A camera gimbal stands on four soft rubber balls, which keep the rotors' vibration out of the picture. Your plate is what the balls stand on; it hangs from the aircraft by four posts.

All positions are from the gimbal's upright turning axis, x forward. The posts are 4 across, tapped M2, at (±12.5, ±30), and rest on the plate's top face. The balls are 14 across and sit at (±27, ±23.5); each has a neck that snaps into a 7 mm hole. The gimbal's round housing, 37.5 across, passes down through the middle and must be free to sway by 2 mm.

In a full climb the balls press down with 15 N together. It flies, so grams count. 300 a year.

This is a flat piece that joins eight points round a large hole, so it is cut by laser from 1.5 mm aluminium 5052-H32. That needs no tooling.

The middle hole is 42, which leaves 2.25 mm round the 37.5 housing for its sway.

Each ball stands only 16 mm from a post, so its load takes a short way. A quarter of 15 N on that lever is 60 N mm. Counting just 10 mm of the plate's width, the section modulus is 10 × 1.5² / 6 = 3.75 mm³ and the stress 16 MPa, a twelfth of the yield.

The front and rear of the ring merely tie the two sides together, so 3 mm of width is enough there. Lobes 15 wide leave 4 mm of metal round each ball's hole. The post holes are 2.3, for M2 screws from below.

The model, in build123d:

```python
"""Lower damper plate."""

from build123d import *

CLEAR = {1.6: 1.9, 2: 2.3, 2.5: 2.8, 3: 3.3}  # clearance holes
POST_PITCH = (25, 60)
DAMPER_PITCH = (54, 47)
DAMPER_D = 14
DAMPER_NECK = 7
CRADLE_T = 1.5
PAN_D = 37.5
ADD = Mode.ADD
CUT = Mode.SUBTRACT
CENTRE = [(0, 0)]


def grid(dx, dy, x=0):
    return [(x + i * dx / 2, j * dy / 2) for i in (1, -1) for j in (1, -1)]


def boss(d, z0, z1, at=CENTRE, on=Plane.XY, mode=ADD):
    with Locations(*[on.location * Pos(x, y, (z0 + z1) / 2) for x, y in at]):
        Cylinder(d / 2, abs(z1 - z0), mode=mode)


def bore(d, z0, z1, at=CENTRE, on=Plane.XY):
    boss(d, z0, z1, at, on, CUT)


def lobes(ends, width):
    """Arms from the centre to each of the ends."""
    with BuildSketch() as arms:
        for x, y in ends:
            SlotCenterPoint((x / 2, y / 2), (x, y), width)
    return arms.sketch


with BuildPart() as plate:
    with BuildSketch():
        RectangleRounded(48, 52, 8)
        RectangleRounded(POST_PITCH[0] + 8, POST_PITCH[1] + 8, 4)
        add(lobes(grid(*DAMPER_PITCH), DAMPER_D + 1))
    extrude(amount=CRADLE_T)
    bore(PAN_D + 4.5, 0, CRADLE_T)
    bore(DAMPER_NECK, 0, CRADLE_T, grid(*DAMPER_PITCH))
    bore(CLEAR[2], 0, CRADLE_T, grid(*POST_PITCH))

result = plate.part
```
